- Joins one pad of a module's card to one plated hole in the board.
- Datum: x from the cage's rear, z from its top, y from the middle of the carrier.
- Board face at z 25.5; plated hole 0.46, centred at x 2.2, y 0. No solder.
- Card 1.0 thick, middle at z 6.45. The contact touches the side nearer the top, about x 21.1, at y 0.2. A facing contact presses from the other side.
- A moulded carrier, 0.8 thick, holds it as far as x 13.0; its leg must rise at x 2.95. In front the beam may move between z 5.0 and the card.
- An equal contact lies 0.8 to the side as the other half of a 100 ohm pair; its tail is at x 3.7.
- Touch force 0.3 to 1 N, 100 matings, 0.5 A, -40 to +85 C.
- 4,000,000 a year, twenty in each cage.

One flat stamping does everything here: phosphor bronze 0.2, cut in a fast progressive die, with gold at the tip and tin on the tail. The beam bends in the plane of the sheet, so its stiffness comes from the cut outline and not from a fold.

The beam is free for 8.1 and tapers from 0.66 at its root. The card lifts it 0.43, for an estimated 0.63 N. Root stress is 0.63 x 8.1 / (0.2 x 0.66² / 6) = 350 MPa, and the taper keeps it nearly even along the beam.

The tail is an eye 0.56 wide and 0.2 thick. Its square edges meet the round hole where that is √(0.46² - 0.2²) = 0.41 wide, so it closes by 0.15, out of the 0.2 that its slot is open. It steps 0.75 back from the leg; the neighbour's steps forward as far, so both halves of the pair are equally long. A jog of 0.2 brings the tip over its pad.

The trace, 0.3 x 0.2 and about 38 long, has some 70 milliohms and gives off 18 mW at 0.5 A.

The model, in FreeCAD:

```python
"""Contact A1."""

import math

import FreeCAD as App
import Part
from FreeCAD import Vector

T = 0.25  # the cage's sheet, not the contact's
LENGTH, HEIGHT = 62.5, 25.2
PORT_H = 8.95
MID = HEIGHT / 2
BELLY = MID - T - PORT_H  # from mid-height to the belly side of a port
COLLAR_T = 0.05
BACK = T + 0.05
SOLE = HEIGHT + COLLAR_T + T  # the board's face: level with the tabs that are clinched over the collar
NOSE_X = LENGTH - 38.4
CARD = BELLY + 2.75  # from mid-height to a slot's middle, which is level with the card of a module that rests on its separator plate
WAFER_T = 0.8
WAFER_FRONT = 13.75
CONTACT_T, TRACE, JOG = 0.2, 0.3, 0.2  # neighbouring traces make a pair of about 100 ohms
BEAM_ROOT, BEAM_Z, BEAM_W, ANCHOR = 13.0, 1.05, 0.66, 1.1
TOUCH_X, TOUCH_GAP = NOSE_X - 3, 0.15
ROWS = [(MID + port * CARD, side) for port in (-1, 1) for side in (-1, 1)]  # card height, and the side that the beam lies on
TAIL_X, TAIL_STEP, LEG_Z = 2.2, 1.5, SOLE - 2.5
TAIL = dict(width=0.56, beam=0.18, neck=0.3, height=1.7)  # for plated holes of 0.46


def outline(points, radii):
    """A face from its corners, each rounded to its own radius or left sharp at 0."""
    corners = []
    for i, (p, r) in enumerate(zip(points, radii)):
        if not r:
            corners.append([p])
            continue
        u = (points[i - 1] - p).normalize()
        v = (points[(i + 1) % len(points)] - p).normalize()
        half = u.getAngle(v) / 2
        middle = p + (u + v).normalize() * (r / math.sin(half) - r)
        corners.append([p + u * (r / math.tan(half)), middle, p + v * (r / math.tan(half))])
    edges = []
    for corner, following in zip(corners, corners[1:] + corners[:1]):
        if len(corner) == 3:
            edges.append(Part.Arc(*corner).toShape())
        edges.append(Part.makeLine(corner[-1], following[0]))
    return Part.Face(Part.Wire(edges))


def section(points, t, r):
    """Bent sheet seen edge on, from the corners of its middle line."""
    points = [Vector(*p) for p in points]
    normals = [Vector(0, 0, 1).cross(b - a).normalize() for a, b in zip(points, points[1:])]
    mitres = [(a + b) * (t / 2 / (1 + a.dot(b))) for a, b in zip(normals[:1] + normals, normals + normals[-1:])]
    left, right = ([p + m * side for p, m in zip(points, mitres)] for side in (1, -1))
    turns_left = [a.cross(b).z > 0 for a, b in zip(normals, normals[1:])]
    left_radii = [0, *[r if turn else r + t for turn in turns_left], 0]
    right_radii = [0, *[r + t if turn else r for turn in turns_left], 0]
    return outline(right + left[::-1], right_radii + left_radii[::-1])


def upright(face):
    """A plate from a face in XY, stood up so that the face's y becomes z."""
    plate = face.translated(Vector(0, 0, -WAFER_T)).extrude(Vector(0, 0, 2 * WAFER_T))
    return plate.rotated(Vector(0, 0, 0), Vector(1, 0, 0), 90)


def eye(width, beam, neck, height):
    """An eye-of-the-needle pin that stands on the origin."""
    middle = Vector(0, 0.48 * height, 0)

    def ellipse(rx, ry):
        curve = Part.Ellipse(middle + Vector(0, ry, 0), middle + Vector(rx, 0, 0), middle)
        return upright(Part.Face(Part.Wire(curve.toShape())))

    points = [(-neck / 2, 0), (neck / 2, 0), (neck / 2, 0.85 * height), (neck / 3, height), (-neck / 3, height), (-neck / 2, 0.85 * height)]
    pin = upright(Part.Face(Part.makePolygon([Vector(*p) for p in points + points[:1]])))
    return pin.fuse(ellipse(width / 2, 0.42 * height)).cut(ellipse(width / 2 - beam, 0.42 * height - 1.2 * beam - 0.05))


def tail_x(kind, row):
    return TAIL_X + (2 * row + kind) * TAIL_STEP


def route(row):
    """A trace's corners and inside radius. Both kinds run side by side, so that the two of a pair are equally long."""
    card, side = ROWS[row]
    leg, z = tail_x(0.5, row), card + side * BEAM_Z
    return [(leg, LEG_Z), (leg, z), (BEAM_ROOT, z)], min(3, max(TRACE, BEAM_ROOT - ANCHOR - leg - TRACE))


def make_contact(kind, row):
    """Kind 0 or 1 is the wafer, which staggers the tails."""
    (card, side), (corners, radius) = ROWS[row], route(row)
    x, leg = tail_x(kind, row), corners[0][0]
    edges = [(BEAM_ROOT - ANCHOR, BEAM_Z - TRACE / 2, BEAM_Z + TRACE / 2),  # x, inner and outer edge: tapered for an even strain
             *[(u, BEAM_Z - BEAM_W / 2, BEAM_Z + BEAM_W / 2) for u in (BEAM_ROOT - 0.7, BEAM_ROOT)],
             (TOUCH_X - 3, 0.66, 1.08), (TOUCH_X - 1, 0.5, 0.82), (TOUCH_X, TOUCH_GAP / 2 - 0.07, 0.45), (TOUCH_X + 0.85, 0.62, 0.72)]
    beam = [(u, inner) for u, inner, _ in edges] + [(u, outer) for u, _, outer in edges[::-1]]
    path = [(BACK, 0), (WAFER_FRONT + 0.8, 0), (WAFER_FRONT + 1.5, -side * JOG), (NOSE_X, -side * JOG)]

    spring = outline(
        [Vector(u, card + side * v, 0) for u, v in beam],
        [0.4 if u == TOUCH_X and v < TOUCH_GAP else 0 for u, v in beam],  # only the point of touch is round
    )
    neck = section([(x, SOLE), (x, SOLE - 0.9), (leg, SOLE - 2), (leg, LEG_Z)], TRACE, TRACE)
    trace = section(corners, TRACE, radius)

    contact = eye(**TAIL).translated(Vector(x, 0, SOLE))
    contact = contact.multiFuse([upright(s) for s in (neck, trace, spring)])

    # the jog that sets the two rows of a slot 0.4 out of step
    sheet = section(path, CONTACT_T, 2 * CONTACT_T).extrude(Vector(0, 0, SOLE + TAIL["height"]))
    return contact.common(sheet).removeSplitter()


result = make_contact(0, 0)
Part.show(result)
```
